Filament spools of up to 1.15 kg, with a moulded 52 mm bore that varies slightly, must turn freely on a fixed 8 mm stainless axle in a printer's dry, sealed bays; one of these parts goes into each side of a spool by hand, and the same part must serve both sides. Measured from the spool's side face, the sheet cradle that holds the axle stands 4.5 mm outside, and on one side a coiled power spring 10 mm wide lies from 3.5 to 13.5 mm inside, where its outer coil needs a smooth round drum of 47 mm in which it slips at 70 N·mm. That torque has to reach the spool without slip; with four spools in each of 600 machines, 4,800 are needed a year.

The part has to be bearing, plug and spring drum at once, 4,800 times a year, which pays for a mould. Acetal runs dry on a steel axle and slides well against the spring.

A plug 14 mm long enters the spool, and its inside is the 47 mm drum, deep enough for the 10 mm spring. Its outside, 51.4 mm at most, goes into the bore loosely. Six tapered ribs take up the difference: they stand at 52.6 mm by the flange and fall to 52 mm at 10 mm depth, so they start easily and are crushed to fit. They need to pass only 70 / 26 = 2.7 N at the bore.

The 60 mm flange stops the plug at the spool's side. A small collar reaches 4 mm out from there and leaves at most 4.5 - 4 = 0.5 mm to the cradle, so the spool can't wander by more than 1 mm in all.

The axle's bore is 8.3 mm and opens to 8.4 mm at both ends, as draft for a core from each side.

CAD program (CadQuery, mm):

```python
"""Spool hub."""

import cadquery as cq

MOULD_WALL = 2.5
ROOT_R = 0.7
SPOOL_BORE = 52
HUB_BORE = 8.3
HUB_COLLAR = 4
DRUM_D = 47


def turned(profile):
    """Revolves a half section of (diameter, z) points about z."""
    points = [(d / 2, z) for d, z in profile]
    return cq.Workplane("XZ").polyline(points).close().revolve(360, (0, 0, 0), (0, 1, 0))


def rims(body, *diameters):
    """The circular edges of the given diameters."""
    return body.edges("%CIRCLE").filter(lambda e: any(abs(2 * e.radius() - d) < 1e-3 for d in diameters))


flange, plug, boss_d, boss_l = SPOOL_BORE + 8, 14, 13, 3

# Two of these plug the spool's bore from either side and run on the axle
hub = turned([(HUB_BORE + 0.1, HUB_COLLAR), (boss_d - 1, HUB_COLLAR), (boss_d + 2, MOULD_WALL), (flange, MOULD_WALL), (flange, 0),
              (SPOOL_BORE - 0.6, 0), (SPOOL_BORE - 0.9, -plug), (DRUM_D, -plug), (DRUM_D - 0.3, 0), (boss_d, 0),
              (boss_d - 1, -boss_l), (HUB_BORE + 0.1, -boss_l), (HUB_BORE, 0)])
hub = rims(hub, SPOOL_BORE - 0.6, boss_d).fillet(ROOT_R)
hub = rims(hub, boss_d + 2, DRUM_D - 0.3).fillet(1)

# crush ribs take up the scatter of both mouldings
rib = turned([(0, 0), (2.4, 0), (1.8, -10), (0.6, -13), (0, -13)]).val()
ribs = (
    cq.Workplane("XY")
    .polarArray((SPOOL_BORE - 1.8) / 2, 0, 360, 6, rotate=False)
    .eachpoint(lambda loc: rib.moved(loc))
)

result = hub.union(ribs)
```
